A flat rotary valve in a titrator's burette joins the syringe to either inlet or outlet. Design its body.

The datum is where the port axes cross.
- Ports: inlet left, outlet right, syringe below. Each is M6 x 1, threaded 7 mm, with a flat floor 8.5 mm deep.
- Rotor: 14 mm across, turning on a front-to-rear axis. Its face seals out to 12.5 mm; a 1.5 mm wide channel spans 90° at 4 mm radius.
- Rotor, stem head, bearing and spring fill 21 mm between seat and cover. The spring gives 80 N.
- Cover: against the rear face, 26 mm back, with M3 screws 11 mm left and right.
- Casing: 43.4 mm across inside, domed in front. Two drafted ribs, 14.1 mm above the datum at the front and 14.4 at the rear, take the syringe's upward thrust, an estimated 175 N with the piston's drag.

Dilute acids, alkalis and salts at 2 bar, 10 to 40 °C. 1,500 a year.

The body has to give a flat, inert seat and three ports that never leak into each other. PCTFE resists the titrants and is harder than PTFE, so it keeps its flatness under a constant spring. Milling suits 1,500 blocks with true faces.

- **Block.** It is 30 mm wide and 28 high. Its 41 mm diagonal fits the 43.4 mm casing, and its flat top lies 0.1 mm under the ribs at the front.
- **Seat.** It lies 5 mm behind the port axes, at the floor of a 14.1 mm bore. That leaves 2 mm of wall beside the nearest port thread.
- **Sealing.** The 1.5 mm holes at 4 mm radius leave a 1.5 mm land outside them. Without its channel the rotor's face is about 111 mm², so the spring gives 80 / 111 = 0.72 MPa, or 7 bar, against 2 bar of liquid.
- **Passages.** Each stops 2.8 mm from the centre, so the three don't meet.
- **Cover screws.** Their M3 holes have about 2.5 mm of wall on either side.
- **Finish.** The seat is polished after drilling, so that no burr scores the rotor.

The part in CadQuery (millimetres):

```python
"""Valve body."""

import cadquery as cq

SIDES = (-1, 1)
VALVE_HALF, VALVE_H, VALVE_Y, SEAT_Y, PORT_R, PASSAGE = 15, 14, (-8, 26), 5, 4, 1.5
PORT_DEPTH = 8.5
PORT_THREAD = 7
ROTOR_D = 14
VALVE_SCREWS = [(s * 11, 0) for s in SIDES]

PORT_WAYS = [(-1, 0, 0), (1, 0, 0), (0, 0, -1)]  # inlet, outlet, syringe
VALVE_THREAD, PASSAGE_END = 8.5, PORT_R - 1.2

front, rear = VALVE_Y
rear_plane = cq.Workplane("XZ", origin=(0, rear, 0))
seat_plane = cq.Workplane("XZ", origin=(0, SEAT_Y, 0))

body = (
    cq.Workplane("XY")
    .box(2 * VALVE_HALF, rear - front, 2 * VALVE_H)
    .translate((0, (front + rear) / 2, 0))
)
body = body.cut(rear_plane.circle((ROTOR_D + 0.1) / 2).extrude(rear - SEAT_Y))

for way in map(cq.Vector, PORT_WAYS):
    face = VALVE_H if way.z else VALVE_HALF
    port = cq.Workplane(cq.Plane(origin=way * face, normal=way))
    for d, depth in ((6, PORT_THREAD), (5, PORT_DEPTH), (PASSAGE, face - PASSAGE_END)):
        body = body.cut(port.circle(d / 2).extrude(-depth))

body = body.cut(
    seat_plane.pushPoints([(x * PORT_R, z * PORT_R) for x, _, z in PORT_WAYS])
    .circle(PASSAGE / 2)
    .extrude(SEAT_Y)
)

for d, deep in ((3, VALVE_THREAD), (2.5, VALVE_THREAD + 1.5)):
    body = body.cut(rear_plane.pushPoints(VALVE_SCREWS).circle(d / 2).extrude(deep))

result = body
```
